Background: this line brings low-pressure refrigerant vapour from a heat exchanger back to the compressor, and collects two side streams on the way. 120 a year.

Requirements, in mm rearward, left and up from the mouth of the compressor's socket:
- Compressor socket (0, 0, 0); exchanger socket (121, 251.8, 109.5). Both open to the right, bore 10.1, 8 deep.
- Floor clips for 10 mm pipe, axis at height -110: at (187, 160) with the pipe running left to right, and at (135, -77.5) with it running front to rear.
- A 1.6 mm tube enters from the right, ending at (187, 219.8, 5).
- A 3 mm oil tube enters from the right at (65, -77.5, -110).
- Right case wall at -98.8.
- The exchanger stands in a cold box. The pipe leaves through the box's rear wall, 1.2 mm sheet with its outside at 160 rearward, in a notch 14 wide that is open to the right; the notch's round end is centred at (160, 219.8, 109.5).
- Normally 1 to 2 bar absolute, about 14 bar at rest; bears 78 bar.
- The compressor shakes on rubber mounts.

The clips and the two side tubes fix most of the route: out of the exchanger, down to clip height, along the floor, then up to the compressor. I make it in one length of 10 × 1 mm copper tube, about 950 mm long, so the only brazed joints are those the circuit needs.

Six bends of 20 mm radius, twice the diameter, share one tool. The shortest straight between bends is 26 mm, which leaves room for the clamp. At the exchanger, 20 mm stays straight and 8 mm of it enters the socket.

After the last clip the pipe runs on, rises 110 mm and turns in to the compressor. This free length takes up the shaking.

Holes of 1.7 and 3.1 mm go through one wall only and leave 0.05 mm round each side tube for braze. At 78 bar the wall sees 7.8 × 4 / 1 = 31 MPa.

The part in CadQuery (millimetres):

```python
"""Suction pipe.

X runs rearward, Y left and Z up, counted from the case's origin:
the mouth of the compressor's socket lies at (320, -120, 152.5).
"""

import cadquery as cq

BRAZE = 0.1  # a socket over its pipe

FOOT_H = 15
BASE_T = 2.5
THIN = 1.2
FLOOR = FOOT_H + BASE_T
SOCKET = 8
HOSE_Z = 90
SUCTION = (10, 8)
CAPILLARY = (1.6, 0.5)
BOX_Y = (72, 208)
PLATES, PORT_X, PORT_RISE, STUB, SPACER = (76, 206, 30), 21, 172, 15, 30
PORT_Y = BOX_Y[1] - THIN - SPACER - PLATES[2] - STUB
PIPE_Y, PORT_TOP = PORT_Y - 32, HOSE_Z + PORT_RISE
STAGE = 120
EXCHANGERS = [420 - i * STAGE for i in range(3)]  # warm to cold; high pressure falls in the front ports, the return rises in the rear ones
TANK_PORT = 130
FOOT_T = 10
SEPARATOR_Y = PORT_Y + 27.5
POT_AT = cq.Vector(335, -25, FLOOR)
POT_STUBS = {"suction": cq.Vector(-15, -95, 135)}
OIL_AT = cq.Vector(425, -138, FLOOR)
OIL_LINE = (3, 1.8)
CLIP_H = 25
WARM_Y = OIL_AT.y - (SEPARATOR_Y - PIPE_Y)
SUCTION_X = 507


def pipe(size, *corners, radius=None):
    """A pipe that sets out along -Y from its first corner."""
    points = [cq.Vector(*c) for c in corners]
    line = cq.Wire.makePolygon(points)
    path = line.fillet(radius or 2 * size[0])
    return (
        cq.Workplane("XZ", origin=corners[0])
        .circle(size[0] / 2)
        .circle(size[1] / 2)
        .sweep(path)
    )


def tapping(point, size, branch, reach=2):
    """The hole for a thin branch that leaves the pipe along -Y."""
    return (
        cq.Workplane("XZ", origin=point)
        .workplane(offset=size[0] / 2 - reach)
        .circle((branch[0] + BRAZE) / 2)
        .extrude(2 * reach)
    )


TANK_TAP = (SUCTION_X, PIPE_Y, FLOOR + FOOT_T + TANK_PORT)
OIL_TAP = (OIL_AT.x - 40, WARM_Y, FLOOR + CLIP_H)

x, low = EXCHANGERS[0] + PORT_X, OIL_TAP[2]
end = POT_AT + POT_STUBS["suction"] + cq.Vector(0, SOCKET, 0)

result = (
    pipe(
        SUCTION,
        (x, PORT_Y + SOCKET, PORT_TOP),
        (x, PIPE_Y, PORT_TOP),
        (SUCTION_X, PIPE_Y, PORT_TOP),
        (SUCTION_X, PIPE_Y, low),
        (SUCTION_X, WARM_Y, low),
        (end.x, WARM_Y, low),
        (end.x, WARM_Y, end.z),
        end.toTuple(),
    )
    .cut(tapping(TANK_TAP, SUCTION, CAPILLARY))
    .cut(tapping(OIL_TAP, SUCTION, OIL_LINE))
)
```
